- Job: tie neighbouring arms of a three-armed steel frame together under the plate that carries a drive, and hold up that plate's free edge.
- Arms: tubes 152.4 mm wide and 101.6 mm high, lying radially, 120° apart.
- Plate: lies on top of the arms. Between two arms its edge is straight, 252 mm from the centre, and meets the arms' sides 372 mm out along them.
- Keep clear: a 410 mm circle about the centre for the drive, and a vent hole of 8.5 mm in the plate, 226 mm from the centre, midway between the arms.
- Load: its share of 6 kN down and of 2,500 N m about the centre.
- Environment: sewage; painted with the frame.
- Quantity: 120 a year.

A flat bar on edge does this with two saw cuts. It is S355, 9.5 mm thick and 101.6 mm high, as high as the arms, so it can be welded to the plate above and to each arm's side.

Its outer face lies flush with the plate's edge, 252 mm out. There it is 568 mm long. The arms' sides run at 30° to the bar, so both ends are cut 60° off square and lie flat against them. The inner face is 535 mm long.

The inner face stands 242.5 mm from the centre. That leaves 12 mm to the edge of the vent hole, so the weld does not close it.

Stress does not set the thickness. Even the full 6 kN at the middle of one wall, taken as a beam resting on its ends 568 mm apart, gives 52 MPa in bending, and S355 yields at 355 MPa. Each end then carries 3 kN, which is 3 MPa of shear on the section of 9.5 × 101.6 mm. The full 2,500 N m on one wall, as a pull along it 247 mm from the centre, is 10 kN and adds 10 MPa.

The part in build123d (millimetres):

```python
"""Seat wall. The origin is the middle of the bar, not the centre of the frame: x runs along the bar, +y outward to its longer face, z up."""

import math
from build123d import *

def sin(a):
    return math.sin(math.radians(a))


def cos(a):
    return math.cos(math.radians(a))


def tan(a):
    return math.tan(math.radians(a))


TUBE_W = 152.4
TUBE_H = 101.6
SEAT_R = 372
WALL_T = 9.525


def shape(points, plane=Plane.XY):
    """A sketch of the polygon, which faces along the plane's normal."""
    area = sum(a[0] * b[1] - a[1] * b[0] for a, b in zip(points, points[1:] + points[:1]))
    with BuildSketch(plane) as sketch:
        Polygon(*(points if area > 0 else points[::-1]), align=None)
    return sketch.sketch


WALL_MITRE = 60
WALL_L = 2 * (SEAT_R * sin(60) - TUBE_W / 2 * cos(60)) - WALL_T * tan(WALL_MITRE)
length = WALL_L
width = WALL_T
height = TUBE_H
mitre = WALL_MITRE

slant = width / 2 * tan(mitre)
with BuildPart() as part:
    extrude(shape([(-length / 2 + slant, -width / 2), (length / 2 - slant, -width / 2), (length / 2 + slant, width / 2), (-length / 2 - slant, width / 2)]), height / 2, both=True)

result = part.part
```
